Lift for a 48 g toy quadcopter comes from four small rotors. This one turns clockwise seen from above, and red marks its hand for the assembly line.

Heights are from the motor's top face.

- Shaft: 0.8 mm across, plain, ending 4.8 mm up. A fixed neck round it, 2.4 mm across, rises 0.3 mm.
- A fixed ring with a 4.6 mm eye surrounds the shaft up to 1.1 mm.
- The round opening in the body is 45 mm across at its narrowest.
- 0.22 N of thrust at 41,000 rpm, for about 1 mN m.
- Pushed on by hand, without glue, and replaceable after a crash. The motor is backed from below meanwhile, as about 20 N on the shaft can push it out of its hooks.
- Strikes curtains, fingers and furniture, so it must not splinter.
- 400,000 a year.

Polypropylene bends when a blade strikes something, and does not splinter. It is injection-moulded in red.

At 40 mm across, the propeller leaves 2.5 mm to the opening. Two blades are 7.8 mm wide between 10 and 14 mm radius, and their pitch falls from 28° near the hub to 12° at the tip, as the speed rises. They are 0.9 mm thick in the middle and 0.6 mm at the edges. A blade of about 0.085 g pulls outward with some 17 N at 41,000 rpm. Over 2.4 mm² beside the hub that is 7 MPa.

The hub is 3.6 mm across, so it turns in the eye with 0.5 mm all round. Its bore is 0.85 mm with three flats that leave 0.72 mm. The flats crush on the shaft and grip it, where a plain tight bore would depend on a closer tolerance. The bore is closed at the top. Its floor stops on the shaft's end and leaves the hub 0.5 mm above the neck.

CAD program (CadQuery, mm):

```python
"""Red propeller. The origin lies on its axis, in the blades, 4.2 above the motor's top face."""

import math
import cadquery as cq

PROP_D, HUB_D, HUB_BELOW, HUB_ABOVE = 40, 3.6, 3.4, 1.9
PROP_RISE = 4.2  # of the blades over the motor's face; the hub clears its neck by 0.5
BLADE = [(0.9, 2.4, 24), (3, 3.9, 28), (6, 6.3, 26), (10, 7.8, 21), (14, 7.8, 17), (17, 6.7, 14), (19, 4.6, 13), (PROP_D / 2, 2, 12)]  # radius, width in plan, pitch angle
BLADE_EDGE, BLADE_T = 0.6, 0.9
PROP_BORE, PROP_GRIP = 0.85, 0.72  # three flats in the bore crush on the 0.8 shaft
SHAFT_OUT = 4.8


def tan(degrees):
    return math.tan(math.radians(degrees))


def blade(hand):
    """One blade along +x; hand 1 lifts when it turns anticlockwise seen from above."""
    sections = []
    for r, width, angle in BLADE:
        y, rise, e = width / 2, hand * width / 2 * tan(angle), BLADE_EDGE / 2
        camber = min(width / 30, 0.15)
        sections.append(
            cq.Workplane("YZ", origin=(r, 0, 0))
            .spline([(-y, e - rise), (0, BLADE_T / 2 + camber), (y, e + rise)], parameters=[0, 1, 2])
            .lineTo(y, rise - e)
            .spline([(0, camber - BLADE_T / 2), (-y, -rise - e)], parameters=[0, 1, 2], includeCurrent=True)
            .close()
            .val()
        )
    return cq.Workplane(obj=cq.Solid.makeLoft(sections))


hand = -1

one = blade(hand)
prop = (
    cq.Workplane("XY", origin=(0, 0, -HUB_BELOW))
    .circle(HUB_D / 2)
    .extrude(HUB_BELOW + HUB_ABOVE)
    .faces(">Z")
    .edges()
    .fillet(0.7)
    .union(one)
    .union(one.rotate((0, 0, 0), (0, 0, 1), 180))
)

# Bore with three flats and a lead-in; its floor sets the hub's height on the shaft
bore_depth = HUB_BELOW + SHAFT_OUT - PROP_RISE
bottom = cq.Workplane("XY", origin=(0, 0, -HUB_BELOW))
flats = bottom.polygon(3, PROP_GRIP / math.cos(math.pi / 3)).extrude(bore_depth)
bore = bottom.circle(PROP_BORE / 2).extrude(bore_depth).intersect(flats)
lead_in = (
    cq.Workplane("XZ")
    .polyline([(0, -HUB_BELOW), (PROP_BORE / 2 + 0.25, -HUB_BELOW), (0, PROP_BORE / 2 + 0.25 - HUB_BELOW)])
    .close()
    .revolve(360, (0, 0), (0, 1))
)

result = prop.cut(bore).cut(lead_in)
```
